Two slotted photo interrupters report the ends of a lift's travel, and this part carries them on the outside of a gearbox wall and shuts the two 7 x 4.8 mm holes through which they reach in. With y back from the gearbox front and z up from its feet, the interrupters are centred at (20.2, 22.6) and (20.2, 37.4), each with four 0.5 mm legs at ±2.5 and ±1.25 mm. The wall offers a 1.5 mm peg, 1.2 mm long, at (18.3, 41.3) and a boss for a 2 mm screw at (23.4, 30); four 28 AWG wires arrive from the front edge. Free room runs from y 13.5 to 27 and z 19.4 to 44. The circuit carries 35 mA at 3.3 V; 300,000 are built a year.

The interrupters' places set the switching points, so the board itself must be located well and stay flat. It is FR4, 1.2 mm thick, which matches the peg's length.

One peg and one screw are enough: they stand 12.4 mm apart and stop the board from turning. The peg's hole is 1.65 mm and the screw's 2.2.

The outline is 12 x 23 mm, from y 14.5 to 26.5 and z 20 to 43. It stays inside the free room and covers both wall holes, the lower one by only 0.2 mm at its bottom edge.

The legs' eight holes and the wires' four are all 0.7 mm, so one drill serves them. The wire holes stand in a row at y 15.8, close to the front edge where the lead arrives, 2 mm apart for hand soldering. Corners are rounded to 1 mm.

The part in CadQuery (millimetres):

```python
"""Sensor board, laid flat with its middle at the origin.

X here runs toward the gearbox's back and Y up; the origin lies at y 20.5, z 31.5 from the gearbox's front and feet.
The outer face is at Z = 0, and the face toward the wall at Z = 1.2."""

import cadquery as cq

TOP = 43
SCREW_D = 2
STROKE = 10
RECESS = 4
TRAVEL = RECESS + STROKE
FLAG_Z = (22.3, 23.7)
EARLY = 0.3
BOARD_T = 1.2
BOARD_W = 12
BOARD_H = 23
BOARD_R = 1
BOARD_Y, BOARD_Z = 20.5, TOP - BOARD_H / 2
BOARD_SCREW = (23.4, 30)
BOARD_PEG = (18.3, 41.3)
PEG_D = 1.5
SENSOR_Y = 20.2
SENSORS_AT = [(SENSOR_Y, FLAG_Z[0] + EARLY), (SENSOR_Y, FLAG_Z[1] + TRAVEL - EARLY)]
BOARD_SCREW_HOLE = SCREW_D + 0.2
PEG_HOLE = PEG_D + 0.15
SENSOR_LEGS = [(u * 2.5, v * 1.25) for u, v in ((-1, 1), (-1, -1), (1, -1), (1, 1))]  # anode, cathode, collector, emitter
WIRE_HOLES, WIRE_HOLE_D = [(15.8, BOARD_SCREW[1] + 2 * (1.5 - k)) for k in range(4)], 0.7  # plus, raised, ground, home


def on_board(point):
    return point[0] - BOARD_Y, point[1] - BOARD_Z


board = (
    cq.Workplane("XY")
    .box(BOARD_W, BOARD_H, BOARD_T, centered=(True, True, False))
    .edges("|Z")
    .fillet(BOARD_R)
)
legs = [(y + u, z + v) for y, z in SENSORS_AT for u, v in SENSOR_LEGS]
for places, d in (([BOARD_SCREW], BOARD_SCREW_HOLE), ([BOARD_PEG], PEG_HOLE), (WIRE_HOLES + legs, WIRE_HOLE_D)):
    board = (
        board.faces(">Z")
        .workplane(origin=(0, 0, BOARD_T))
        .pushPoints([on_board(p) for p in places])
        .hole(d)
    )

result = board
```
